This sliding case closes two jaws on a rivet's mandrel and pulls it, inside the nose of a hand rivet gun. Heights are from its lower end.
- Jaws: half cones with a 12° half angle, loaded from above. The cone they run on is 6.4 mm across at 1 mm height. At their widest the jaws stand 10.1 mm across.
- A 9.9 mm pusher and a 7.5 mm spring follow them in.
- A nosepiece 5 mm thick enters from below by up to 4.2 mm.
- Pull: a 7.85 mm cross pin at 52.1 mm lifts the case with up to 7 kN, without lasting set. The everyday load is 3.5 kN.
- Guide: a 14 mm bore, whose mouth is 36 mm up when the case is down. The pin moves on an arc, so the case leans by up to 0.9°.
- 100,000 a year.

The jaws must go in from the top and spread to 10.1 mm, so the case is a tube with one 10.2 mm bore that runs into the 12° cone. The 6.4 mm mouth passes the nosepiece.

Outside, two diameters share the 14 mm guide. Round the cone, where at 7 kN each jaw thrusts outward with about 9 kN, the case is 13.6 mm across and 1.7 mm thick at the cone's wide end. Above that it is 12.7 mm, which leaves 0.65 mm each side for the lean.

The 8 mm cross hole is the weak place. It leaves 23 mm² of wall, only 307 MPa on average at 7 kN, but the metal over the pin also bends. I leave 6.9 mm there, which makes the case 63 mm long. I estimate a peak of 1,360 MPa against a yield of 1,420 MPa in hardened 42CrMo4, so this needs testing.

The case is turned from bar on automatic lathes. The bore is drilled from the top, a form tool cuts the cone, and the mouth and the cross hole are drilled and reamed, all before hardening. Cold extrusion is out: in steel a punch reaches about three times its width, and this bore is 53 mm deep, over five times its width.

CAD program (FreeCAD, mm):

```python
"""Jaw case."""

from math import cos, hypot, radians, sin, tan

import FreeCAD as App
import Part
from FreeCAD import Vector

PIVOT = (11.7, 24)  # of the lever that carries the cross pin: from the guide's axis, and above a level that is CASE_FOOT over the case's lower end when the case is down
ARM, ARM_DIP, DRAW_D = 12.5, 28, 8  # pivot to cross pin, how many degrees that arm dips when the case is down, and the pin's hole
CASE_D, CASE_BORE, CASE_MOUTH, MOUTH_L, CASE_L, CASE_FOOT = 12.7, 10.2, 6.4, 1, 63, 34
HOOP_D, HOOP_L = 13.6, 14  # the thicker wall round the cone
CONE = 12  # half angle of the cone
DRAW = (PIVOT[0] - ARM * cos(radians(ARM_DIP)), PIVOT[1] - ARM * sin(radians(ARM_DIP)))
CASE_EYE = hypot(DRAW[0], DRAW[1] + CASE_FOOT)
TAPER = tan(radians(CONE))

CASE_PROFILE = [(CASE_MOUTH / 2, 0), (HOOP_D / 2, 0), (HOOP_D / 2, HOOP_L), (CASE_D / 2, HOOP_L + 1), (CASE_D / 2, CASE_L), (CASE_BORE / 2, CASE_L),
                (CASE_BORE / 2, MOUTH_L + (CASE_BORE - CASE_MOUTH) / 2 / TAPER), (CASE_MOUTH / 2, MOUTH_L)]


def rim(shape, radius, z):
    return [e for e in shape.Edges
            if isinstance(e.Curve, Part.Circle)
            and abs(e.Curve.Radius - radius) < 1e-5
            and abs(e.Curve.Center.z - z) < 1e-5]


points = [Vector(x, 0, z) for x, z in CASE_PROFILE]
profile = Part.Face(Part.makePolygon(points + points[:1]))
case = profile.revolve(Vector(0, 0, 0), Vector(0, 0, 1), 360)
case = case.makeFillet(0.6, rim(case, HOOP_D / 2, 0))
case = case.makeFillet(0.4, rim(case, CASE_D / 2, CASE_L))

eye = Part.makeCylinder(DRAW_D / 2, 2 * CASE_D, Vector(0, -CASE_D, CASE_EYE), Vector(0, 1, 0))

result = case.cut(eye)
Part.show(result)
```
